This part bolts a wafer lift to its chamber and carries everything else; 300 are needed a year. Measured from the chamber face and the axis of a 12.7 mm lift rod, which needs 2.5 mm of freedom all round, three quarter-inch bolts lie at (-16.2, 33), (24, 33) and (-7.8, -66.5) mm, the last under a clamp screw's head 15 mm above the chamber face, and a 5 mm pin at (-18.8, -5.5); the unit must turn 1° either way about the rod; a carriage comes down to 10 mm above the chamber face, and a deck lies at 113.7 mm. A bracket bears on a vertical face at x = 19.7 and must shift 2 mm either way along y on a 6 mm dowel at y = -52.5, height 60.2, with M5 clamp screws 14 mm and 5 mm dowels 28 mm above and below it, which M4 screws push from the front and M5 studs with 22 mm handwheels from behind, while the rod pulls or pushes with 420 N.

The load runs from a vertical face to a horizontal one, so the part is an L, milled all over from heavy aluminium angle and anodised.

- **Foot:** 9.4 mm thick, which leaves 0.6 mm under the carriage. The rod's hole is 18 mm. The bolt slots, 10 × 6.8, lie tangentially about it and allow 1.5° of swing. The front bolt is a button head, 5 mm high with its washer, which clears the screw head above it by 0.6 mm; that screw is out while the bolt goes in. The pin's round hole stops the swing, so the part as drawn misses the 1°: at 19.6 mm from the rod's axis, that turn carries the hole 0.34 mm off the pin. The hole must become a slot, 5.1 × 6, tangential like the others, which allows 1.4°. The pin stands no higher than the foot's top, for the carriage comes down over it.
- **Upright:** 12.7 mm thick and 111.3 high. The thickness leaves 2.6 mm either side of the 7.5 mm bores for the front screws' heads. Strength is no issue: 420 N × 26 mm over the 46 mm of width left at a handwheel window gives about 9 N/mm² before the screw bores are deducted, against a yield of 276.
- **Slots:** 6.08 mm wide for the guide dowel but 6.5 for the outer two, so only one dowel guides. The M5 heads sink into slotted seats 6.5 deep.
- **Windows:** 14 × 25 mm, so that each handwheel turns inside the wall and can travel with its stud.
- **Front edge:** a recess 3 mm deep takes a strip that keeps the M4 screws in.

The part in CadQuery (millimetres):

```python
"""Base. The chamber face is z = 0, and the rod's axis stands at x = 1.6, y = 60.5."""

import math
import cadquery as cq

PITCH = {4: 0.7}
CLEAR = {5: 5.5}
FOOT_LEFT, FOOT_FRONT, FOOT_BACK, FOOT_T = -24.5, -14, 100.4, 9.4
FOOT_CORNER_FRONT, FOOT_CORNER_BACK = 12.5, 6
UPRIGHT_IN, UPRIGHT_T, UPRIGHT_BACK, UPRIGHT_H = 21.3, 12.7, 59.8, 111.3
UPRIGHT_OUT, UPRIGHT_MID = UPRIGHT_IN + UPRIGHT_T, UPRIGHT_IN + UPRIGHT_T / 2
ROD_Y = 60.5
ROD_HOLE = 18
BOLT_SLOTS, BOLT_SLOT = [(-14.6, 93.5), (25.6, 93.5), (-6.2, -6)], (10, 6.8)  # for 1/4 inch chamber bolts
FOOT_PIN, FOOT_PIN_D = (-17.2, 55), 5
FOOT_OUTLINE = [(UPRIGHT_OUT, FOOT_FRONT), (UPRIGHT_OUT, FOOT_BACK - FOOT_CORNER_BACK), (UPRIGHT_OUT - FOOT_CORNER_BACK, FOOT_BACK), (FOOT_LEFT + FOOT_CORNER_BACK, FOOT_BACK),
                (FOOT_LEFT, FOOT_BACK - FOOT_CORNER_BACK), (FOOT_LEFT, FOOT_FRONT + FOOT_CORNER_FRONT), (FOOT_LEFT + FOOT_CORNER_FRONT, FOOT_FRONT)]
PIVOT_Z = 60.2
PIVOT_Y = 8
JACK_SPAN = 28
JACKS = (JACK_SPAN, -JACK_SPAN)
ACROSS_MID = 1.6
ALONG = 2
GUIDE_SLOT = 6.08
JACK_SLOT = 6.5
JACK_BORE = 7.5
STRIP_T = 3
STRIP_RECESS = 70.6
FRONT_STRIP_SCREWS = (15.2, -15.2)
WHEEL_X = 30
WHEEL_Y = 32
WINDOW = (14, 25, 3.5)
TEE_SCREWS, TEE_SEAT, TEE_SEAT_DEPTH = (14, -14), 10.6, 6.5

STRIP_Y = FOOT_FRONT + STRIP_T
STAGE_SLOTS = [(JACK_SPAN, JACK_SLOT), (0, GUIDE_SLOT), (-JACK_SPAN, JACK_SLOT)]


def bolt_slot_angle(x, y):
    """The foot's slots let the lift swing about the rod."""
    return math.degrees(math.atan2(y - ROD_Y, x - ACROSS_MID)) + 90


def blind_tap(d, depth):
    """A blind tapped hole along +y from the origin, with its pilot's drill point."""
    pilot = d - PITCH[d]
    pilot_depth = depth + 2 * PITCH[d]
    return (
        cq.Workplane("XY")
        .polyline([(0, 0), (d / 2, 0), (d / 2, depth), (pilot / 2, depth),
                   (pilot / 2, pilot_depth), (0, pilot_depth + 0.3 * pilot)])
        .close()
        .revolve(360, (0, 0), (0, 1))
    )


# foot
foot = cq.Workplane("XY").polyline(FOOT_OUTLINE).close().extrude(FOOT_T)
for place in BOLT_SLOTS:
    foot = foot.cut(
        cq.Workplane("XY").center(*place).slot2D(*BOLT_SLOT, bolt_slot_angle(*place)).extrude(FOOT_T)
    )
foot = foot.cut(cq.Workplane("XY").center(ACROSS_MID, ROD_Y).circle(ROD_HOLE / 2).extrude(FOOT_T))
foot = foot.cut(cq.Workplane("XY").center(*FOOT_PIN).circle(FOOT_PIN_D / 2).extrude(FOOT_T))

# upright, with the strip's recess in its front edge
inner = cq.Workplane("YZ", origin=(UPRIGHT_IN, 0, 0))
upright = (
    inner.polyline([
        (FOOT_FRONT, 0), (UPRIGHT_BACK, 0), (UPRIGHT_BACK, UPRIGHT_H), (FOOT_FRONT, UPRIGHT_H),
        (FOOT_FRONT, PIVOT_Z + STRIP_RECESS / 2), (STRIP_Y, PIVOT_Z + STRIP_RECESS / 2),
        (STRIP_Y, PIVOT_Z - STRIP_RECESS / 2), (FOOT_FRONT, PIVOT_Z - STRIP_RECESS / 2),
    ])
    .close()
    .extrude(UPRIGHT_T)
)
windows = (
    inner.pushPoints([(WHEEL_Y, PIVOT_Z + z) for z in JACKS])
    .rect(WINDOW[0], WINDOW[1])
    .extrude(UPRIGHT_T)
    .edges("|X")
    .fillet(WINDOW[2])
)
upright = upright.cut(windows)
for z, w in STAGE_SLOTS + [(z, CLEAR[5]) for z in TEE_SCREWS]:
    upright = upright.cut(
        inner.center(PIVOT_Y, PIVOT_Z + z).slot2D(2 * ALONG + w, w).extrude(UPRIGHT_T)
    )
tee_seats = (
    cq.Workplane("YZ", origin=(UPRIGHT_OUT, 0, 0))
    .pushPoints([(PIVOT_Y, PIVOT_Z + z) for z in TEE_SCREWS])
    .slot2D(2 * ALONG + TEE_SEAT, TEE_SEAT)
    .extrude(-TEE_SEAT_DEPTH)
)
base = foot.union(upright).cut(tee_seats)

# front strip screws
for z in FRONT_STRIP_SCREWS:
    base = base.cut(blind_tap(4, 8.2).translate((UPRIGHT_MID, STRIP_Y, PIVOT_Z + z)))

# jack screws, from the front
base = (
    base.copyWorkplane(cq.Workplane("XZ", origin=(0, STRIP_Y, 0)))
    .pushPoints([(UPRIGHT_MID, PIVOT_Z + z) for z in JACKS])
    .cboreHole(4, JACK_BORE, 8.8, depth=15)
)

# wheel screws, from the back through the windows
wheel_points = [(PIVOT_Z + z, WHEEL_X) for z in JACKS]
base = (
    base.copyWorkplane(cq.Workplane("ZX", origin=(0, UPRIGHT_BACK, 0)))
    .pushPoints(wheel_points)
    .hole(CLEAR[5], UPRIGHT_BACK - WHEEL_Y - WINDOW[0] / 2)
    .copyWorkplane(cq.Workplane("ZX", origin=(0, WHEEL_Y - WINDOW[0] / 2, 0)))
    .pushPoints(wheel_points)
    .hole(5, 13.5)
)

result = base
```
